The rear cover of a prosthetic shin hides frame and damper, and meets the front cover along a curved seam on a common calf-shaped surface. Positions in mm from the knee axis at mid-width.

- Frame: four M3 threads facing backward, 21.8 to each side, 18.5 behind, at 105 and 135 down.
- Spring strut's screw head: outer side, 4 behind, 140 down; 7.6 mm wide, reaching 37 from the middle.
- Shin tube: 30 mm, centred 6 forward, leaves through the bottom and rocks slightly.
- Keys must reach three screws with the cover on: a valve adjuster on the outer side (14.6 forward, 112 down), the tube's clamp screw (13 behind, 196 down, from the outer side) and a spring setting from below (11 outward, 27.5 forward).
- Removable with one key for repairs. Knocks, rain; 300 a year.

A mould wouldn't pay at 300 a year, so the cover is printed in PETG and painted. The wall is 2.4 mm.

Four bosses run from the frame's pads out to the skin. The screw heads sit at the bottom of 6.2 mm wells, on 5 mm of material, so nothing stands out at the calf, and one key undoes all four. The cover's lowest 35 mm are open in front of the tube, 38 mm wide. With its four screws out, the cover slides 20 mm down and comes off backward, past the 30 mm tube and its 36 mm clamp, with 1 mm to spare on each side of the clamp. So removal with one key is met. If this end closed round the tube, the tube would first have to leave its clamp, whose screw takes a second key; and in front of the tube the end would be joined only by a neck about 0.9 mm wide and 1.4 mm thick, which a knock would snap. The front cover's designer is asked to fill the opening, less a 0.4 mm gap along its edges, and to put the spring setting's 5 mm hole there.

The skin stands 1 mm proud of the common surface, with a band 2 to 3 mm wide along the seam that is only 0.6 mm proud. A gap of about 0.4 to 0.6 mm separates the two covers, so paint and print tolerance don't make them bind.

The tube leaves through a 34 mm hole, which gives it 2 mm all round to rock; the hole's front half is the front cover's. Inside, a 10 mm pocket clears the strut's screw head. Cut square into the curving wall, it would leave only about 0.5 mm at its rear edge, too little for a knock. So the pocket's floor follows the skin, 1 mm deep: that leaves 1.4 mm of wall, and about 0.5 mm of room at the head's rear edge, where it is least.

Each setting has its own opening: one 6 mm wide at the seam for the valve, the front cover's 5 mm hole below for the spring, and a slot of 10 x 6.5 mm for the clamp screw's key.

CAD program (build123d, mm):

```python
"""Calf cover. The origin is on the shin tube's axis, 450 below the knee axis and 6 in front of it; x points to the outer side, y backward, z up."""

import functools
import math
from build123d import *

KNEE_Y, KNEE_Z = 6, 450
PIVOT_DROP = 163  # knee axis to the pin that carries the damper's lower end
CRANK, CRANK_ANGLE = 25, 135  # from the line to that pin, knee straight


def sin(degrees):
    return math.sin(math.radians(degrees))


def cos(degrees):
    return math.cos(math.radians(degrees))


CRANK_Y, CRANK_Z = CRANK * sin(CRANK_ANGLE), -CRANK * cos(CRANK_ANGLE)
TILT = math.degrees(math.atan2(CRANK_Y, PIVOT_DROP + CRANK_Z))  # the damper leans back
UP = (0, 0, 1)
BACKWARD = (0, 1, 0)
RIGHT = (1, 0, 0)
SKIN = [
    (236, 19, -20, 18, -1, 2, 2),
    (239, 22.5, -23.5, 22, -1, 2, 2),
    (246, 25, -26.5, 25.5, -1, 2.05, 2.05),
    (256, 27.5, -30, 28.5, -3, 2.15, 2.15),
    (270, 31.5, -34, 31.5, -6, 2.2, 2.3),
    (283, 35.5, -38, 34, -9, 2.2, 2.4),
    (297, 39.5, -41, 36, -11, 2.2, 2.4),
    (315, 42.5, -43, 37.5, -12, 2.2, 2.4),
    (340, 43.5, -44, 40.5, -10, 2.2, 2.4),
    (363, 42, -44.5, 42.5, -7, 2.2, 2.4),
    (385, 40.5, -45, 43.5, -4, 2.2, 2.4),
    (400, 41, -46, 44.5, -3, 2.2, 2.4),
    (415, 42, -47.5, 45.5, -3, 2.25, 2.45),
    (430, 43, -49, 46, -3, 2.35, 2.55),
    (445, 43, -48.5, 46, -3, 2.5, 2.6),
    (458, 42, -46, 44, -3, 2.65, 2.7),
    (470, 39.5, -42, 40, -3, 2.8, 2.8),
    (479, 37, -38.5, 36, -3, 2.9, 2.8),
    (482.5, 34, -35, 33, -3, 2.9, 2.8),
]
SKIN_SECTIONS = 40
WALL = 2.4
CALF_PROUD, SEAM_GAP = 1, 0.4
SEAM_VIEW = 55  # the seam is drawn square to this direction, in degrees from the front
SEAM = [(14.5, 230), (15, 246), (14, 259), (12, 274), (9.5, 289), (6, 300), (0.5, 313), (-6.5, 325), (-14, 337), (-27.5, 352.5), (-43, 363.5), (-62, 368)]
CALF_TOP, CALF_BACK = 362, 28  # behind this y the calf cover's edge runs level
CALF_HEM, CALF_HEM_PROUD = 2.2, 0.6  # the low band along the calf cover's edge
KEY_SLOT, KEY_SLOT_ANGLE, KEY_HOLE = (10, 6.5), 40, 6
TUBE_HOLE = 34
LOW_OPENING = (38, 275)  # in front of the tube: width, and a z at which the seam already stands wider
BOSS_D = 8
CALF_SCREWS, CALF_SEAT = (-105, -135), 5
ASSIST_ROOM = (10, 1)  # diameter, and depth into the wall
FRAME_HALF = 24.5
PLATE_IN = 19.1
COVER_PAD_Y = 18.5
ASSIST_FOOT = (4, -140)
CLAMP_LUG = dict(y=19, z=-33, half=6, out=23.5, bottom=-38, r=2.5)
ADJUSTER_Y, STANCE_Z, SWING_Z, EXTENSION_Z = -19.5, 49.5, 63.5, 102  # the three adjusters face the outer side


def belt(circles, closed=True):
    """Straights and arcs drawn taut round circles (x, y, r), counter-clockwise; r < 0 is a hollow corner, 0 a sharp one."""
    runs = []
    for (ax, ay, ar), (bx, by, br) in zip(circles, circles[1:] + circles[:1] if closed else circles[1:]):
        way = math.atan2(by - ay, bx - ax) + math.asin((ar - br) / math.hypot(bx - ax, by - ay))
        along, out = Vector(math.cos(way), math.sin(way)), Vector(math.sin(way), -math.cos(way))
        runs.append((Vector(ax, ay) + out * ar, Vector(bx, by) + out * br, along))
    edges = []
    for k, (start, end, along) in enumerate(runs):
        edges.append(Edge.make_line(start, end))
        following = runs[(k + 1) % len(runs)][0]
        if (closed or k + 1 < len(runs)) and (following - end).length > 1e-6:
            edges.append(Edge.make_tangent_arc(end, along, following))
    return Face(Wire(edges)) if closed else Wire(edges)


def slab(face, plane, start, end):
    """A flat outline laid on a plane and drawn from start to end along its normal."""
    return Solid.extrude(plane.offset(start) * face, plane.z_dir * (end - start))


def brick(x0, x1, y0, y1, z0, z1):
    (x0, x1), (y0, y1), (z0, z1) = sorted((x0, x1)), sorted((y0, y1)), sorted((z0, z1))
    return Solid.make_box(x1 - x0, y1 - y0, z1 - z0, Plane((x0, y0, z0)))


def post(d, at, along, length):
    return Solid.make_cylinder(d / 2, length, Plane(at, z_dir=along))


def eased(rows, count):
    """Rows at even steps, on curves that pass through the given ones and never overshoot them."""
    steps = [math.hypot(b[0] - a[0], max(abs(v - u) for u, v in zip(a[1:4], b[1:4]))) for a, b in zip(rows, rows[1:])]
    rates = [[(v - u) / h for u, v in zip(a, b)] for a, b, h in zip(rows, rows[1:], steps)]
    slopes = [rates[0], *([2 * p * q / (p + q) if p * q > 0 else 0 for p, q in zip(a, b)] for a, b in zip(rates, rates[1:])), rates[-1]]
    out = []
    for i in range(count):
        s, k = i * sum(steps) / (count - 1), 0
        while k < len(steps) - 1 and s > steps[k]:
            s, k = s - steps[k], k + 1
        t, h = s / steps[k], steps[k]
        out.append([(1 + 2 * t) * (1 - t) ** 2 * a + t * (1 - t) ** 2 * h * p + t * t * (3 - 2 * t) * b + t * t * (t - 1) * h * q
                    for a, b, p, q in zip(rows[k], rows[k + 1], slopes[k], slopes[k + 1])])
    return out


def grown(rows, out):
    """The rows of a surface that lies so far outside the given one."""
    moved = []
    for k, (z, half, front, back, *rest) in enumerate(rows):
        a, b = rows[max(k - 1, 0)], rows[min(k + 1, len(rows) - 1)]
        slope = (2 * (b[1] - a[1]) - (b[2] - a[2]) + (b[3] - a[3])) / 4 / (b[0] - a[0])
        across = out / math.hypot(1, slope)
        moved.append((z - across * slope, half + across, front - across, back + across, *rest))
    return moved


def oval(z, half, front, back, mid, n_front, n_back, x=0, skew=0, count=20):
    """A smooth level outline; fullness 2 is an ellipse, 3 a full oval."""
    points = []
    for k in range(count):
        c, s = sin(360 * k / count), cos(360 * k / count)
        depth, n = (back - mid, n_back) if s > 0 else (mid - front, n_front)
        r = (abs(c) ** n + abs(s) ** n) ** (-1 / n)
        y = mid + depth * r * s
        points.append((x + half * r * c + skew * y, y, z))
    return Wire(Edge.make_spline(points, periodic=True, parameters=list(range(count + 1))))


def lofted(rows, count, out=0, skew=0):
    return Solid.make_loft([oval(*row, skew=skew) for row in grown(eased(rows, count), out)])


@functools.cache
def skin(out):
    return lofted(SKIN, SKIN_SECTIONS, out)


def before_seam(shift):
    """All that lies in front of and above the seam between shell and calf cover."""
    line = [Vector(u + shift, z + shift) for u, z in SEAM]
    corners = [line[-1], Vector(line[-1].X, 500), Vector(70, 500), Vector(70, line[0].Y), line[0]]
    outline = Face(Wire([Edge.make_spline(line), *(Edge.make_line(a, b) for a, b in zip(corners, corners[1:]))]))
    view = Plane((0, 0, 0), x_dir=(cos(SEAM_VIEW), -sin(SEAM_VIEW), 0), z_dir=(-sin(SEAM_VIEW), -cos(SEAM_VIEW), 0))
    half = slab(outline, view, -90, 90) & brick(-60, 0, -60, CALF_BACK, 200, 520)
    width, top = LOW_OPENING
    low = brick(shift - width / 2, width / 2 - shift, -60, -shift, 200, top)  # lets the calf cover off backward, past the tube and its clamp
    return half.fuse(half.mirror(Plane.YZ), low, brick(-60, 60, -60, 60, CALF_TOP + shift, 520)).clean()


def key_holes():
    """Ways for a hexagon key to three valve adjusters from the outer side, of which only the lowest meets this cover"""
    damper = Pos(0, KNEE_Y, KNEE_Z - PIVOT_DROP) * Rot(-TILT, 0, 0)
    return [damper * post(KEY_HOLE, (FRAME_HALF, ADJUSTER_Y, z), RIGHT, 30) for z in (STANCE_Z, SWING_Z, EXTENSION_Z)]


seats = [(side * (PLATE_IN + FRAME_HALF) / 2, KNEE_Y + COVER_PAD_Y, KNEE_Z + z) for side in (-1, 1) for z in CALF_SCREWS]
with BuildPart() as cover:
    add(skin(CALF_PROUD))
    add(skin(CALF_PROUD - WALL), mode=Mode.SUBTRACT)
    add(before_seam(-SEAM_GAP / 2), mode=Mode.SUBTRACT)
    add(before_seam(-CALF_HEM) - skin(CALF_HEM_PROUD), mode=Mode.SUBTRACT)
    r = BOSS_D / 2 + 0.5
    add([slab(belt([(x, z, r), (2.5 * x, z, r)]), Plane.XZ, -y, -y - 30) & skin(0) for x, y, z in seats])
    for x, y, z in seats:  # sunk screws
        add([post(3.4, (x, y, z), BACKWARD, 30), post(6.2, (x, y + CALF_SEAT, z), BACKWARD, 30)], mode=Mode.SUBTRACT)
    add([post(TUBE_HOLE, (0, 0, SKIN[0][0] - 5), UP, 10), *key_holes()], mode=Mode.SUBTRACT)
    pocket = post(ASSIST_ROOM[0], (0, KNEE_Y + ASSIST_FOOT[0], KNEE_Z + ASSIST_FOOT[1]), RIGHT, 60)
    add(pocket & skin(CALF_PROUD - WALL + ASSIST_ROOM[1]), mode=Mode.SUBTRACT)  # its floor follows the skin
    with BuildSketch(Plane((20, CLAMP_LUG["y"], KNEE_Z - PIVOT_DROP + CLAMP_LUG["z"]), x_dir=(-sin(KEY_SLOT_ANGLE), cos(KEY_SLOT_ANGLE), 0), z_dir=(cos(KEY_SLOT_ANGLE), sin(KEY_SLOT_ANGLE), 0))):
        SlotOverall(*KEY_SLOT)  # for the clamp screw's key
    extrude(amount=8, both=True, mode=Mode.SUBTRACT)

result = cover.part
```
